- Carries a wheel, or a castor's swivel, on one side of a steel plate.
- Datum: the plate's face, measured outward.
- The plate is 10 or 12 mm thick, with a Ø32 hole; the axle must stand square to it.
- Two bearings, 25 × 52 × 15 mm each, sit side by side from 13 to 43 mm. Their inner rings are 33.6 mm outside.
- A 32 mm washer under an M12 bolt clamps the inner rings from the outer end.
- The hub's inner face is at 9 mm, with a Ø45 opening.
- Worst loads: on a wheel, 6 kN across the axle at 39 mm; on a swivel, 6 kN parallel to the axle and 30 mm off its centre.
- Six per truck, 3,600 a year.

Bending peaks where the 25 mm journal meets its shoulder. On a wheel the load is 26 mm further out, so 6 kN gives 156 N·m; on a swivel, 6 kN at 30 mm gives 180 N·m. Allowing for the drilled core, the larger is about 120 MPa before any notch effect, and S355 bar has room for it.

The axle is turned in two settings, journal end first. A 40 mm collar, 4 mm thick, seats on the plate and sets the axle square while its 31.9 mm shank is welded in. The shank is 13 mm long, so it reaches through either plate. From the collar, a 32 mm neck runs out to the bearing shoulder.

The journal is 24.99 mm, an easy sliding fit for the inner rings. It is 29.5 mm long, half a millimetre short of the bearing pair, so the washer clamps the rings and not the axle's end. The M12 thread is 25 mm deep.

The model, in OpenSCAD:

```openscad
// Stub axle. z runs outward from the bearing shoulder; the plate's face is at z = -13.

$fn = 96;

PITCH = [[3, 0.5], [4, 0.7], [5, 0.8], [6, 1], [8, 1.25], [10, 1.5], [12, 1.75]];
RING_BORE = 25;
RING = 15;
JOURNAL = RING_BORE - 0.01;
AXLE_D = 32;
AXLE_L = 26;
AXLE_THREAD = 25;
AXLE_COLLAR = [40, 4];
AXLE_SEAT = 13;
EPS = 0.01;

// A blind thread, with its drill's run-out and point.
module tap(place, d, depth) {
    pitch = lookup(d, PITCH);
    core = d - pitch;
    floor_z = -depth - 3 * pitch;
    difference() {
        children();
        translate(place)
            turned([[0, EPS], [d, EPS], [d, -depth], [core, -depth], [core, floor_z], [0, floor_z - 0.3 * core]]);
    }
}

// A solid of revolution about z from [diameter, z] corners.
module turned(profile) {
    rotate_extrude()
        polygon([for (p = profile) [p[0] / 2, p[1]]]);
}

AXLE = [
    [0, -AXLE_L],
    [AXLE_D - 0.1, -AXLE_L],
    [AXLE_D - 0.1, -AXLE_SEAT],
    [AXLE_COLLAR[0], -AXLE_SEAT],
    [AXLE_COLLAR[0], AXLE_COLLAR[1] - AXLE_SEAT],
    [AXLE_D, AXLE_COLLAR[1] - AXLE_SEAT],
    [AXLE_D, 0],
    [JOURNAL, 0],
    [JOURNAL, 2 * RING - 1.5],
    [JOURNAL - 2, 2 * RING - 0.5],
    [0, 2 * RING - 0.5]
];

tap([0, 0, AXLE[len(AXLE) - 1][1]], 12, AXLE_THREAD)
    turned(AXLE);
```
